The forearm of a child's modular arm twists onto this male connector on the battery cap. Fifty a year. Datum: mouth of the mating port, z = 0; the connector enters toward -z.

- Port: bore 21.4 mm; groove 25 mm across from z = -9 to -5.7. Entry slots are 38° wide once and 30° three times, 90° apart; a 45° turn locks.
- Four plungers (2.5 mm balls, 12 to 18 N) press on its face at radius 15.5, at 25, 75, 202 and 252° from the wide lug. It must hold 1 N m of twist.
- Behind it, the cap's face is 40 mm across and lies at z = 0.3, with a recess for the flange, 38.8 mm across and 3.2 mm deep. Four M2 screws at (±15.4, ±6.5), turned by -14°, enter from the port's side, with nothing proud.
- A contact disc, 18.6 x 1 mm, faces the port from the end; its leads pass back through the centre.
- Bending: 6.9 N m. Sweat, and daily changes.

Daily twisting under steel balls would soon wear plastic or soft aluminium, and sweat rules out plain steel. So the part is turned from stainless 303, which cuts freely; lugs and counterbores are milled, and the detents drilled.

The neck is 21 mm across with a 15 mm bore for the leads. Its section modulus is about 670 mm³, so 6.9 N m gives 10 MPa. The four lugs reach 24.6 mm and are 3 mm thick in a 3.3 mm groove. One is 36° wide and the rest 28°, so the module enters one way only.

The flange is 38.6 mm across and 3.2 mm thick. Counterbores 2.3 mm deep sink the screw heads. Each ball drops into a drilled 1.95 mm hole, whose edge it meets at about 51°. With the plungers at their weakest, 4 x 12 N x 1.25 x 15.5 mm is 0.93 N m before friction, just short of the 1 N m. Friction of 0.1 at the edges, a low figure for steel on steel, raises the 1.25 to 1.54 and the hold to 1.1 N m. A 1 mm recess in the end seats the contact disc.

CAD program (build123d, mm):

```python
"""Connector base. In the lock's own frame: the spigot points to -z."""

import math
from build123d import *

SOCKET_ROLL = 39  # the cap's turn against the forearm
LEAD_IN = 0.3  # chamfer on the lugs' leading edges
M2_CLEAR = 2.4
M2_HEAD_ROOM = 4.2
REAR_LOCK_R = 10.5
LOCK_DEPTH = 9
LOCK_END_PLAY = 0.3
LUG_HEIGHT = 1.8
LUG_THICK = 3
REAR_LUG_FILLET = 1.1
LOCK_LUGS = ((0, 36), (90, 28), (180, 28), (270, 28))  # angle and width; the wide one is the key
SPIGOT_END = LOCK_END_PLAY - LOCK_DEPTH
DETENT_D, DETENT_DEPTH = 1.95, 1.5  # drilled holes that the balls drop into
REAR_LOCK_ROLL = 25  # the lock's turn against the forearm; less the cap's, it turns the screws by -14 degrees, clear of the balls
REAR_DETENT_R, REAR_DETENT_ANGLES = 15.5, (25, 75, 202, 252)  # angles from the wide lug
CAP_SCREW_X = 15.4
CAP_SCREW_Y = 6.5
CAP_SCREW_Z = -2.6
BASE_R, BASE_T, BASE_BORE_D, BASE_CHAMFER = 19.3, 3.2, 15, 0.2
TERMINAL_R = 9.3
TERMINAL_T = 1
GLUE = 0.08
MIN = (Align.CENTER, Align.CENTER, Align.MIN)
MAX = (Align.CENTER, Align.CENTER, Align.MAX)
FAR = 200


def polar(r, angle):
    return r * math.cos(math.radians(angle)), r * math.sin(math.radians(angle))


def pie(r, start, end):
    """A sector of a circle, as a sketch."""
    with BuildSketch() as sector:
        with BuildLine():
            ThreePointArc(polar(r, start), polar(r, (start + end) / 2), polar(r, end))
            Polyline(polar(r, end), (0, 0), polar(r, start))
        make_face()
    return sector.sketch


def lugged(r, outer, spans, root):
    """A circle with a lug over each span of angles."""
    with BuildSketch() as section:
        with Locations(Rot(0, 0, sum(spans[0]) / 2)):
            Circle(r)
        for start, end in spans:
            add(pie(outer, start, end))
        if root:
            fillet([v for v in section.vertices() if math.hypot(v.X, v.Y) < (r + outer) / 2], root)
    return section.sketch


LUG_SPANS = [(angle - width / 2, angle + width / 2) for angle, width in LOCK_LUGS]
REAR_DETENTS = [polar(REAR_DETENT_R, angle) for angle in REAR_DETENT_ANGLES]


def spigot(r, root):
    """The male half of a twist lock, with a lead-in on its lugs."""
    outer, neck = r + LUG_HEIGHT, SPIGOT_END + LUG_THICK
    with BuildPart() as male:
        with BuildSketch(Plane.XY.offset(SPIGOT_END)):
            add(lugged(r, outer, LUG_SPANS, root))
        extrude(amount=LUG_THICK)
        with BuildSketch(Plane.XZ):
            Polygon((outer - LEAD_IN, SPIGOT_END), (outer + LEAD_IN, SPIGOT_END), (outer + LEAD_IN, SPIGOT_END + 2 * LEAD_IN), align=None)
        revolve(axis=Axis.Z, mode=Mode.SUBTRACT)
        with Locations((0, 0, neck)):
            Cylinder(r, LOCK_END_PLAY - neck, align=MIN)
    return male.part


CAP_SCREWS = [(sx * CAP_SCREW_X, sy * CAP_SCREW_Y) for sx in (1, -1) for sy in (1, -1)]
BASE_SCREWS = [Rot(0, 0, REAR_LOCK_ROLL - SOCKET_ROLL) * Pos(x, y, -CAP_SCREW_Z) for x, y in CAP_SCREWS]

with BuildPart() as base:
    with Locations((0, 0, LOCK_END_PLAY)):
        Cylinder(BASE_R, BASE_T, align=MIN)
    chamfer(base.edges().filter_by(GeomType.CIRCLE), BASE_CHAMFER)
    add(spigot(REAR_LOCK_R, REAR_LUG_FILLET))
    Cylinder(BASE_BORE_D / 2, FAR, mode=Mode.SUBTRACT)
    with Locations((0, 0, SPIGOT_END)):
        Cylinder(TERMINAL_R + GLUE, TERMINAL_T, align=MIN, mode=Mode.SUBTRACT)
    with Locations(*BASE_SCREWS):
        Cylinder(M2_CLEAR / 2, FAR, mode=Mode.SUBTRACT)
        Cylinder(M2_HEAD_ROOM / 2, BASE_T, align=MAX, mode=Mode.SUBTRACT)
    with Locations(*[(x, y, LOCK_END_PLAY) for x, y in REAR_DETENTS]):
        Cylinder(DETENT_D / 2, DETENT_DEPTH, align=MIN, mode=Mode.SUBTRACT)

result = base.part
```
